- One of a pair that guides a gripper jaw in an aluminium arm. Distances y count from the arm's middle plane, heights from mid-groove.
- Jaw: three trapezoid ribs, 6 mm apart, flanks 20°, 2.97 mm thick at y = 7.75. Their tips are at y = 8.75 and the jaw's body at y = 6.5.
- Groove in the arm: 20 mm high, back wall at y = 13. A stop pin and the arm's end leave 49.5 mm of length.
- Two M4 screws come through the back wall at height 3 mm, 17.5 and 31.5 mm from the stop pin, and reach in to y = 9.
- The jaw enters from the arm's end and slides 10 mm in grease. At worst its ribs lie in the rail over 36, 41 and 46 mm.
- Load: 1,150 N along the height.
- 2,400 a year; the same piece should serve both sides.

A jaw that slides for years under load needs a hard, exact face. I mill the rail from 16MnCr5 flat bar, case-harden it and grind flanks and seat.

It is 49 mm long and 6.25 mm thick, with three grooves that match the ribs. Tips and roots clear by 0.25 mm, so only the flanks carry. Grading the rails by thickness sets the jaw's play, and no adjusting screw is needed.

Behind the grooves 4 mm of steel remain for the M4 threads. The screws pull the rail against the back wall. At each of them a cross groove 6 mm wide holds grease. Net of these and the flared end, the ribs bear over about 83 mm, so 1,150 / (2 × 83) = 7 MPa on average.

Both ends are alike, so one piece turned round fits either side. Flared groove ends lead the jaw in, and chamfered corners lead the rail into its own groove.

The part in CadQuery (millimetres):

```python
"""Guide rail. Steel insert with three grooves, alike at both ends, and graded by its thickness to set the jaw's play; x counts from the rail's middle, 24.5 mm from the stop pin, y from the arm's middle and z from mid-groove"""

import math
import cadquery as cq

SIDES = (1, -1)
FLOOR_Z = 34
RAIL_L, RAIL_H, RAIL_BACK, RAIL_PLAY, RAIL_LEAD = 49, 20, 13, 0.03, 0.5
RAIL_Z = FLOOR_Z + RAIL_H / 2
RIB_COUNT = 3
RIB_PITCH = 6
RIB_FLANK = 20
RIB_LINE, RIB_TIP, RIB_ROOT = 7.75, 1.0, 1.25  # pitch line from the arm's middle; tips and roots from the pitch line
RIB_LEVELS = [(k - (RIB_COUNT - 1) / 2) * RIB_PITCH for k in range(RIB_COUNT)]
GREASE_GROOVE_W = 6
FLARE_D, FLARE_OUT = 5, 1.3  # lead-in for the jaw's ribs at both ends of each groove
RAIL_AT, RAIL_SCREW_PITCH, RAIL_SCREW_Z = 39.5, 14, 47
RAIL_SCREW = 4
RAIL_SCREWS = [RAIL_AT + side * RAIL_SCREW_PITCH / 2 for side in SIDES]


def rib_half(y, play=0.0):
    """Half the thickness of a guide rib at the distance y from the arm's middle."""
    return RIB_PITCH / 4 - play / 2 - (y - RIB_LINE) * math.tan(math.radians(RIB_FLANK))


def rib_line(inner, outer, play=0.0):
    """The (y, z) corners of the three ribs, from the lowest up."""
    return [(y, level + way * rib_half(y, play)) for level in RIB_LEVELS for y, way in ((inner, -1), (outer, -1), (outer, 1), (inner, 1))]


def rail_outline(stock=0.0):
    """The rail seen from its back, with a lead-in at each corner."""
    return cq.Sketch().rect(RAIL_L, RAIL_H - RAIL_PLAY + 2 * stock).vertices().chamfer(RAIL_LEAD + stock)


face, floor = RIB_LINE - RIB_TIP, RIB_LINE + RIB_ROOT
screw_points = [(x - RAIL_AT, RAIL_SCREW_Z - RAIL_Z) for x in RAIL_SCREWS]

rail = (
    cq.Workplane("XZ", origin=(0, RAIL_BACK, 0))
    .placeSketch(rail_outline())
    .extrude(RAIL_BACK - face)
    .faces(">Y")
    .edges()
    .chamfer(RAIL_LEAD)
)
grooves = (
    cq.Workplane("YZ")
    .polyline(rib_line(face, floor) + [(0, RAIL_H / 2), (0, -RAIL_H / 2)])
    .close()
    .extrude(RAIL_L / 2, both=True)
)
flares = (
    cq.Workplane("XZ", origin=(0, floor, 0))
    .pushPoints([(side * (RAIL_L / 2 + FLARE_OUT), level) for side in SIDES for level in RIB_LEVELS])
    .circle(FLARE_D / 2)
    .extrude(floor - face)
)
grease_grooves = (
    cq.Workplane("XZ", origin=(0, floor, 0))
    .pushPoints(screw_points)
    .rect(GREASE_GROOVE_W, 2 * RAIL_H)
    .extrude(floor - face)
)
screw_holes = (
    cq.Workplane("XZ", origin=(0, RAIL_BACK, 0))
    .pushPoints(screw_points)
    .circle(RAIL_SCREW / 2)
    .extrude(RAIL_BACK)
)

result = rail.cut(grooves).cut(flares).cut(grease_grooves).cut(screw_holes)
```
